A clear spin-coater lid, 220 mm wide, hangs by this wall, whose outer face is 110 mm behind the spindle axis and which fills the 20 mm between the deck and the lid's top sheet; the lid's side walls end against its inner face. Two hinges, with leaves 13 mm high centred on their M3 screws, are fixed at 8.5 mm above the deck, 73.5 and 103.5 mm either side of the middle, and turn about an axis 11 mm behind the outer face and 9 mm above the deck. As the lid swings, the wall must clear a bowl flange 205 mm in diameter and 1.2 mm high; it must also bear 20 N pushed on the open lid 214 mm from the hinge axis, and solvent vapour and alcohol wipes, in 150 lids a year.

All of the open lid's load passes through four small screws in plastic, and the wall's lower edge swings close to the bowl. I rout it from 5 mm clear PVC sheet, which stands alcohol wipes and can be cemented to a top and side walls of the same sheet.

- **Thickness:** the lower inner edge swings at √(16² + 9²) = 18.4 mm from the hinge axis, and the flange's nearest corner is at √(18.5² + 7.8²) = 20.1 mm. That leaves 1.7 mm; an 8 mm wall would touch.
- **Screws:** the wall's outer face is 214 - 11 = 203 mm from the push, which gives 20 × 0.203 = 4.06 N m. Each leaf levers on its edge, 6.5 mm from the screws, so each screw pulls with about 4.06/(4 × 0.0065) = 156 N. Threads cut in PVC would wear, so four 4 mm holes take M3 brass inserts through the full 5 mm. The plastic round each carries 156/(π × 4 × 5) = 2.5 MPa.
- **Outline:** 220 × 20 mm, plain, so it covers the side walls' ends.

The part in FreeCAD (millimetres):

```python
"""Lid rear wall, lying on its inner face: y is the height above the deck, z runs to the outer face.
Origin: the middle of the inner edge that meets the deck."""

import FreeCAD as App
import Part
from FreeCAD import Vector

INSERT_D = 4
WIDTH = 220
LID_H = 25
LID_T = 5
WALL_H = LID_H - LID_T
HINGE_X = 88.5
LEAF_PITCH = 30
LEAF_SCREW_H = 8.5
HINGE_SCREW_X = [s * HINGE_X + u * LEAF_PITCH / 2 for s in (-1, 1) for u in (-1, 1)]

HINGE_WALL_HOLES = [(x, LEAF_SCREW_H) for x in HINGE_SCREW_X]

length = WIDTH
holes = HINGE_WALL_HOLES
d = INSERT_D

wall = Part.makeBox(length, WALL_H, LID_T, Vector(-length / 2, 0, 0))
for u, h in holes:
    wall = wall.cut(Part.makeCylinder(d / 2, LID_T, Vector(u, h, 0)))

result = wall
Part.show(result)
```
